One of two crossed halves of a gate nipper: jaw on one side above the pivot, tail on the other side below. Datum: the pivot axis and the flat back, which lies on the moulding.
- Pin: 6 mm, with a head 9 mm across and 0.8 thick that must lie below the back.
- Other half: its hub, R6.2, fills the front half of the joint, from 2.75 to 5.5 mm off the back. A cover lies at 5.55.
- Cut 3.5 mm gates flush, 14.5 mm above the pivot, with up to 395 N.
- A cam presses the tail's outside 22 mm below the pivot with about 300 N. A 45° lead meets the tail first; the ramp behind it slopes 13.5°, and when shut the ramp is 5.1 mm from centre at the tail's front face. It lets the tail swing out 3.5 mm.
- Opening spring between the tails: 2.7 mm outside, 9.5 mm below the pivot.
- Behind the tail, 1 mm is free.
- 3,000 a year, millions of cuts.

The curved outline, lap and tail are investment-cast in O1 tool steel, which then hardens for the edge. Joint, edge and crown are machined and ground.

The tip is 20.5 mm from the pivot. A 9° swing moves it 3.2 mm, and the pair opens 4.5 mm where the 3.5 mm gate lies. The edge is 10.5 mm long, with a 33° bevel and a land of 0.05 mm. Behind it the jaw is relieved, so only edges meet.

The hub keeps the rear half of the 5.5 mm thickness, with a recess 1 mm deep for the pin's head. The hub runs into the jaw in one R3 arc, and the lap's walls have rounded feet, because these corners are loaded at every cut.

The tail's flank leans with the ramp and is crowned at R12, so contact stays near the same level as it swings. Line pressure is about 400 MPa. A 3.3 mm pocket holds the spring.

The part in build123d (millimetres):

```python
"""Near blade."""

from math import hypot, radians, sqrt, tan
from build123d import *

PIVOT_Y = 22  # jaw pivot above the axis of the piston that carries the cam
BLADE_T = 5.5
HUB_R, LAP_R = 6.2, 6.8
LAP_FOOT_R, HEEL_FOOT_R, TAIL_ROOT_R = 0.5, 1.5, 1  # rounds at the foot of the lap's walls, outside the other hub; the larger ones where the tail leaves its hub
JAW_ROOT, JAW_TIP, TIP_W, FLANK_R = 8.5, 20.5, 1.3, 26
BEVEL, ROOT_R, EDGE_LAND = 33, 1.5, 0.05  # the edges meet on a ground land
JAW_GAP, JAW_HEEL = 0.25, 4.3
THROAT_R = 3  # the hub sweeps into the jaw in one arc, which runs out in the edge
THROAT_Y = sqrt((HUB_R + THROAT_R) ** 2 - (THROAT_R - JAW_GAP) ** 2)
EDGE_START = THROAT_Y + sqrt(THROAT_R**2 - (THROAT_R - JAW_GAP) ** 2)  # behind it the jaws stand apart
SHOULDER_GAP, SHOULDER_R, SHOULDER_OUT_R = 0.8, 1.5, 2  # the lap's wall turns round the jaw's shoulder, clear of the other half's throat, and runs out below the edge
JAW_LAP_R, JAW_FOOT_R = hypot(SHOULDER_GAP + SHOULDER_R, JAW_ROOT) - SHOULDER_R, 1  # under the jaw that wall stands further out, on a larger foot
TAIL_L, TAIL_W, TAIL_GAP, TAIL_HEEL = 25.5, 5.3, 0.5, 5.5
TAIL_NECK = 10
TAIL_PAD, PAD_GAP = 3, 0.2  # the edges take the cam's force; the pads meet only after 0.1 mm of wear on each
CROWN_Y, CROWN_W, CROWN_R = PIVOT_Y, 5.1, 12  # a ground cone, level with the piston's axis, that lies on the ramp across the tail's thickness
CROWN_RELIEF, CROWN_RUN, RUN_OUT_R = 3, 6.5, 8  # above it the tail falls back from the ramp
TAIL_RISE, TAIL_RISE_Y, TAIL_CHAMFER = 0.7, -18.5, 0.45  # the tail's end is thicker toward the cam
BLADE_SPRING_Y, POCKET_D, POCKET_FLOOR = -9.5, 3.3, 3.6
SINK_D, SINK_DEEP = 9.3, 1  # the pin's head lies below the flat back
PIN_D = 6
RAMP = 13.5
SLOPE = tan(radians(RAMP))
CROWN_BACK = CROWN_W - (BLADE_T + TAIL_RISE - TAIL_CHAMFER) * SLOPE
UP = (Align.CENTER, Align.CENTER, Align.MIN)


def blade_outline(side):
    """One half of the pair, with its jaw toward `side` and its tail on the other side of the pivot."""
    at = lambda *points: [(side * x, y) for x, y in points]
    throat = tuple(v * HUB_R / (HUB_R + THROAT_R) for v in (JAW_GAP - THROAT_R, THROAT_Y))  # where it leaves the hub
    with BuildSketch(mode=Mode.PRIVATE) as sketch:
        with BuildLine():  # jaw
            Polyline(*at((TIP_W, JAW_TIP), (0, JAW_TIP), (0, EDGE_START)))
            RadiusArc(*at((0, EDGE_START), throat), side * THROAT_R)
            Polyline(*at(throat, (0, 0), (HUB_R, 0), (HUB_R, JAW_ROOT)))
            RadiusArc(*at((HUB_R, JAW_ROOT), (TIP_W, JAW_TIP)), -side * FLANK_R)
        make_face()
        with BuildLine():  # tail, with its pad
            Polyline(*at((-TAIL_W, -TAIL_L), (-PAD_GAP, -TAIL_L), (-PAD_GAP, TAIL_PAD - TAIL_L), (-TAIL_GAP, TAIL_PAD + TAIL_GAP - TAIL_L), (-TAIL_GAP, 0),
                         (-HUB_R, 0), (-TAIL_W, -TAIL_NECK)), close=True)
        make_face()
        Circle(HUB_R)
        fillet(sketch.vertices().sort_by_distance((-side * TAIL_GAP, -HUB_R, 0))[0], TAIL_ROOT_R)
    return sketch.sketch


def jaw_lap_outline(side):
    """The lap's wall on the jaw's side of the pivot: round the other hub, then round the shoulder and out."""
    with BuildSketch(mode=Mode.PRIVATE) as sketch:
        Circle(JAW_LAP_R)
        with Locations((side * (SHOULDER_GAP - SHOULDER_OUT_R), JAW_ROOT)):
            Circle(SHOULDER_OUT_R)
        fillet(sketch.vertices().filter_by(lambda v: v.Y > JAW_HEEL and abs(hypot(v.X, v.Y) - JAW_LAP_R) < 0.01), SHOULDER_R)
    return sketch.sketch


def tail_taper(side):
    """What is taken off the tail's outside: it leans like the ramp, with a chamfer like the lead, round the crown and out toward the hub."""
    lean, back = CROWN_W - CROWN_BACK, -BLADE_T - TAIL_RISE
    outward = Vector(-side, 0, 0).rotate(Axis.Z, -side * CROWN_RELIEF)
    along = Vector(0, 1, 0).rotate(Axis.Z, -side * CROWN_RELIEF)
    centre = Vector(side * (CROWN_R - CROWN_W), -CROWN_Y, BLADE_T)
    start = centre + outward * CROWN_R
    with BuildPart(mode=Mode.PRIVATE) as taper:
        with BuildSketch(Plane(start, x_dir=-outward, z_dir=-side * along), mode=Mode.PRIVATE) as section:
            Polygon((-SLOPE, 1), (lean, back + TAIL_CHAMFER), (lean + 2 * TAIL_CHAMFER, back - TAIL_CHAMFER), (-3, back - TAIL_CHAMFER), (-3, 1), align=None)
        face = section.sketch.face()
        revolve(face, Axis(centre, (0, 0, side)), 30)
        extrude(face, CROWN_RUN, along)
        revolve(Pos(along * CROWN_RUN) * face, Axis(start + along * CROWN_RUN + outward * RUN_OUT_R, (0, 0, side)), 55)
    return taper.part


def blade_blank(side):
    """The half before its joint is cut: the jaw bevelled, the tail crowned where the cam's ramp bears."""
    with BuildPart(mode=Mode.PRIVATE) as blank:
        extrude(Pos(0, 0, -TAIL_RISE) * blade_outline(side), amount=BLADE_T + TAIL_RISE, dir=(0, 0, 1))
        with BuildSketch(Plane.YZ):  # flat back
            Polygon((TAIL_RISE_Y, -TAIL_RISE), (JAW_TIP, -TAIL_RISE), (JAW_TIP, 0), (TAIL_RISE_Y + 2 * TAIL_RISE, 0), align=None)
        extrude(amount=2 * HUB_R, both=True, mode=Mode.SUBTRACT)
        add(tail_taper(side), mode=Mode.SUBTRACT)
        with BuildSketch(Plane.XZ.offset(-JAW_ROOT)):  # bevel, with a round root
            Polygon(*[(side * x, EDGE_LAND + x * tan(radians(BEVEL))) for x in (-HUB_R, 2 * HUB_R)], (-side * HUB_R, 2 * BLADE_T), align=None)
        wedge = extrude(amount=JAW_TIP, dir=(0, 1, 0), mode=Mode.PRIVATE).solid()
        add(wedge.fillet(ROOT_R, [wedge.faces().sort_by(Axis.Y)[0].edges().sort_by(SortBy.LENGTH)[-1]]), mode=Mode.SUBTRACT)
    return blank.part


side = 1
lap = BLADE_T / 2

foot = lambda cut: cut.faces().sort_by(Axis.Z)[0 if lap else -1].edges().sort_by(Axis.Y)
with BuildPart() as half:
    add(blade_blank(side))
    with BuildSketch(Plane.XY.offset(lap)):  # lap joint: a round recess
        Circle(LAP_R)
    recess = extrude(amount=BLADE_T / 2, mode=Mode.PRIVATE).solid()
    add(recess.fillet(LAP_FOOT_R, foot(recess)), mode=Mode.SUBTRACT)
    with BuildSketch(Plane.XY.offset(lap)):  # and the way across, between the heels of jaw and tail
        with Locations((0, (JAW_HEEL - TAIL_HEEL) / 2)):
            Rectangle(4 * HUB_R, JAW_HEEL + TAIL_HEEL)
    way = extrude(amount=BLADE_T / 2, mode=Mode.PRIVATE).solid()
    way = way.fillet(HEEL_FOOT_R, foot(way)[:1])
    add(way.fillet(LAP_FOOT_R, foot(way)[-1:]), mode=Mode.SUBTRACT)
    with BuildSketch(Plane.XY.offset(lap)):  # and its wider wall under the jaw
        add(jaw_lap_outline(side))
    wall = extrude(amount=BLADE_T / 2, mode=Mode.PRIVATE).solid()
    add(wall.fillet(JAW_FOOT_R, foot(wall)).split(Plane.XZ, Keep.BOTTOM), mode=Mode.SUBTRACT)
    Hole(PIN_D / 2)
    if lap:  # the hub on the side of the flat back takes the pin's head
        Cylinder(SINK_D / 2, SINK_DEEP, align=UP, mode=Mode.SUBTRACT)
    with Locations(Plane((-side * POCKET_FLOOR, BLADE_SPRING_Y, BLADE_T / 2), z_dir=(side, 0, 0))):
        Cylinder(POCKET_D / 2, POCKET_FLOOR, align=UP, mode=Mode.SUBTRACT)

result = half.part
```
